Eighty sheets make the 28 mm stator pack of a small ten-pole motor, and this one closes each pack, so 10,000 a year are needed. All dimensions run from the axis: the pack is shrunk into a 56 mm bore over a guide pin 2 mm thick at x = 7.2 mm that reaches in to y = 26, a 28.3 mm rotor turns inside, and the sheet before has four locking pegs, 1.215 mm wide and 0.2 mm high, on a 53.2 mm circle at 45° and every 90°. Twelve coils of 70 turns, 0.49 mm over the enamel, are wound in place by needle over 0.25 mm film, each tooth carries 0.14 mWb at up to 500 Hz, and an end insulator enters with two 1.2 mm pins at 195 and 345° on the same 53.2 mm circle.

At up to 500 Hz the iron must be thin, so the sheet is 0.35 mm M270-35A, stamped in the same progressive die as the rest of the pack.

Teeth 3.6 mm wide carry 0.14 mWb over 28 mm at 1.4 T. The yoke takes half of that and is 1.95 mm thick behind the middle of each slot. A slot of about 71 mm² holds two coil sides of 13.2 mm² of wire, the film and the needle's lane. Its 2 mm mouth lets the needle in.

Where its neighbours have pegs, this sheet has 1.2 mm holes right through. The pegs of the sheet before grip in them, but nothing stands out to catch the next pack, so the packs part in the die. These holes, the pin holes and the guide pin's notch all lie behind teeth, where the iron is deepest. The outside is 56.09 mm for the shrink fit.

The part in CadQuery (millimetres):

```python
"""Stator end lamination."""

import math
import cadquery as cq

FRAME = 60
STATOR_BORE_D = 56
TEETH = 12
LAMINATION_T = 0.35
STATOR_OD, STATOR_ID = STATOR_BORE_D + 0.09, 29  # shrink fit, still tight at 100 C
TOOTH_W, TOOTH_TIP, SLOT_BOTTOM, SLOT_OPENING, SLOT_CORNER_R = 3.6, 15.4, 25.2, 2, 0.2
TOOTH_PITCH = 360 / TEETH
INTERLOCK_D, YOKE_CIRCLE_D = 1.2, 53.2  # half-sheared pegs, which the die presses into the next sheet
DOWEL_D = 2
DOWEL_L = 4
DOWEL_X = 7.2
DOWEL_PLAY = 0.4
DOWEL_FLOOR = FRAME / 2 - DOWEL_L - DOWEL_PLAY / 2
FILM_T = 0.25
PIN_HOLE_D = 1.3
PIN_ANGLES = (195, 345)


def turned(x, y, degrees):
    c, s = math.cos(math.radians(degrees)), math.sin(math.radians(degrees))
    return x * c - y * s, x * s + y * c


def circle_points(d, count, start=0):
    return [turned(d / 2, 0, start + 360 * k / count) for k in range(count)]


STATOR_INTERLOCKS = circle_points(YOKE_CIRCLE_D, 4, 45)
PINS = [turned(YOKE_CIRCLE_D / 2, 0, angle) for angle in PIN_ANGLES]


def slot_side():
    """One side of the slot that lies along +x, from its lip to the middle of its bottom."""
    half, flank = TOOTH_PITCH / 2, -TOOTH_W / 2
    lip = (TOOTH_TIP - SLOT_OPENING / 2 * math.sin(math.radians(half))) / math.cos(math.radians(half))
    return [
        (lip, SLOT_OPENING / 2),
        turned(TOOTH_TIP, flank, half),
        turned(SLOT_BOTTOM, flank, half),
        (SLOT_BOTTOM / math.cos(math.radians(half)), 0),
    ]


def mirrored(side):
    """A side that ends on the x axis, and its mirror image."""
    return side + [(x, -y) for x, y in side[-2::-1]]


def slot_outline():
    return mirrored([(STATOR_ID / 2 - 1, SLOT_OPENING / 2), *slot_side()])


def rounded_corners(points):
    """A face in the slot, rounded at its corners against the teeth."""
    return (
        cq.Sketch()
        .polygon([*points, points[0]])
        .vertices()
        .filter(lambda v: abs(v.Center().y) > SLOT_OPENING / 2 + FILM_T)
        .fillet(SLOT_CORNER_R)
        .reset()
    )


sheet = (
    cq.Workplane("XY")
    .circle(STATOR_OD / 2)
    .circle(STATOR_ID / 2)
    .pushPoints(PINS)
    .circle(PIN_HOLE_D / 2)
    .pushPoints(STATOR_INTERLOCKS)
    .circle(INTERLOCK_D / 2)
    .extrude(LAMINATION_T)
)

slot = cq.Workplane("XY").placeSketch(rounded_corners(slot_outline())).extrude(LAMINATION_T)
for k in range(TEETH):
    sheet = sheet.cut(slot.rotate((0, 0, 0), (0, 0, 1), k * TOOTH_PITCH))

notch = (
    cq.Workplane("XY")
    .box(DOWEL_D + DOWEL_PLAY, DOWEL_L, LAMINATION_T, centered=(True, False, False))
    .edges("|Z")
    .fillet(SLOT_CORNER_R)
    .translate((DOWEL_X, DOWEL_FLOOR, 0))
)

result = sheet.cut(notch)
```
